People beside a robot need to see its state from any side. A ring of LEDs near the wrist does that, and it needs a window. Heights start at the face that carries the LED board.
- Board: from 89 to 105 mm across, 1.6 mm thick, lying on the face, 24 LEDs pointing up.
- Centre: a fixed round nose, 88 mm across, rises to 30 mm.
- Above 30.5 mm a flange turns; keep below the nose's end.
- The face's edge is about 111 mm across, and the outside should run on from it.
- Splash water and knocks in daily work; no other load.
- Single LEDs shouldn't show as bright dots.
- We build 200 a year and have lathes but no moulding machine.

A window that glows all round and takes knocks points to diffusing polycarbonate. At 200 a year a mould doesn't pay, so the ring is turned from tube.

It is a cup without a middle: a side wall 2.5 mm thick and 111 mm across outside, and a lid 5 mm thick that reaches in to the nose. The wall's inside is 106 mm across and clears the board by 0.5 mm all round. The lid's bore is 88.2 mm, so it slides over the 88 mm nose with 0.1 mm to each side and is centred there; the 5 mm of length gives a glue joint that also seals the bore. The wall's foot is glued to the face all round as well, or splash water would get in under it.

The ring is 30 mm high and ends level with the nose, 0.5 mm short of the turning flange. That leaves 23 mm between board and lid, in which the light of neighbouring LEDs can mix. The side wall has no such room: with the LEDs along the middle of the board, 12.7 mm apart, it stands only 4.5 mm from them, and some 3 mm above them the direct light is about three times as strong in front of an LED as between two. A bare wall would show the LEDs there as dots, so it gets a band of opaque white tape inside, 12 mm high from its foot, before the ring is glued on. At the band's top edge, some 9 mm above the LEDs, the difference is under 20%, too little to show as dots, and the 18 mm of ring above it glow all round. The tape is at most 0.2 mm thick, which leaves 0.3 mm to the board. The outer top edge has a 4 mm chamfer. A 1 mm chamfer in the corner inside keeps about 3 mm of material behind it.

The part in OpenSCAD (millimetres), without glue and tape:

```openscad
// Light ring. Z points up, and the face that carries the LED board is at z = 106.

$fn = 240;

LEAD_IN = 0.5;
HEAD_END = 106;
NOSE_R = 44;
NOSE_END = 136;
LIGHT_R = 55.5;
LIGHT_WALL = 2.5;
LIGHT_EDGE = 4;

module light_ring_profile() {
    inside = LIGHT_R - LIGHT_WALL;  // lined with opaque white tape, 12 high from the foot, before foot and bore are glued
    bore = NOSE_R + 0.1;
    ledge = NOSE_END - 5;

    polygon([
        [bore, NOSE_END],
        [LIGHT_R - LIGHT_EDGE, NOSE_END],
        [LIGHT_R, NOSE_END - LIGHT_EDGE],
        [LIGHT_R, HEAD_END],
        [inside, HEAD_END],
        [inside, ledge - 1],
        [inside - 1, ledge],
        [bore + LEAD_IN, ledge],
        [bore, ledge + LEAD_IN]
    ]);
}

rotate_extrude()
    light_ring_profile();
```
